Each bar of a rack lift rocks on a cross pin. The pin runs through a block, with a lug hanging from the bar on either side. Design the lug on the side where the pin enters.

From the pin's axis and the bar's middle line:

- The bar's flat steel underside is 16.5 mm above the axis.
- The carrier plate is 12.5 mm below it, and must not be touched as the bar rocks 1.5 degrees each way.
- The block with its bushes is 48.5 mm wide, centred.
- The pin has a 12 mm shoulder; its head begins 35.5 mm from the middle line. It screws into the opposite lug.
- The bar carries 1,470 N downward, shared by two lugs.
- The two lugs' holes must line up after the bar is finished.

The yearly need is 800.

Downward load presses the lug onto the pin, so the metal above the hole does the work. I cut the lug from 10 mm S355 by laser and weld it to the bar. Bearing pressure is 735 / (12 x 10) = 6 MPa.

Ten millimetres also fits the pin: with the inner face 24.5 mm from the middle line, the lug ends 1 mm before the pin's head, and the block has 0.25 mm of play on each side.

Below the axis there is little room. The lug reaches down 10.5 mm, leaving 2 mm to the carrier, and its lower corners are rounded to 10.5 mm. As the bar rocks, 1.7 mm stays clear; square corners would leave 1.4 mm, so the rounding is a help and not a need. Only 4.5 mm remains under the hole. Two rubber buffers on the carrier push the empty bar up with about 60 N, and it weighs about 47 N, so this strip bears some 13 N; beyond that it just has to keep the bar from being lifted off the pin. A width of 44 mm gives a long weld.

The 12 mm hole is reamed after welding, in line with the opposite lug. Then the bar is powder-coated, with this hole and the opposite lug's thread plugged: a coat of 0.08 mm would narrow the hole by 0.16 mm and keep the pin out.

The part in CadQuery (millimetres):

```python
"""Bar eye. y is up; z = 0 is the face toward the block, 24.5 from the bar's middle line."""

import cadquery as cq

DECK = 255
BAR = (452, 90, 10)
BAR_LOW = DECK - BAR[2]
SHOULDER_D = 12
CARRIER = (440, 56, 12)
CARRIER_Z = 204
CARRIER_TOP = CARRIER_Z + CARRIER[2]
PIVOT_BLOCK = (45, 25, 46.5)
PIVOT_Z = CARRIER_TOP + PIVOT_BLOCK[1] / 2
CHEEK_W = 44
CHEEK_R = 10.5
CHEEK_T = 10


def cheek(hole):
    """Hangs from the bar beside the pivot block; the pin's axis is z."""
    return (
        cq.Workplane("XY", origin=(0, -CHEEK_R, 0))
        .box(CHEEK_W, BAR_LOW - PIVOT_Z + CHEEK_R, CHEEK_T, centered=(True, False, False))
        .edges("|Z")
        .edges("<Y")
        .fillet(CHEEK_R)
        .faces("<Z")
        .workplane(origin=(0, 0, 0))
        .hole(hole)
    )


result = cheek(SHOULDER_D)
```
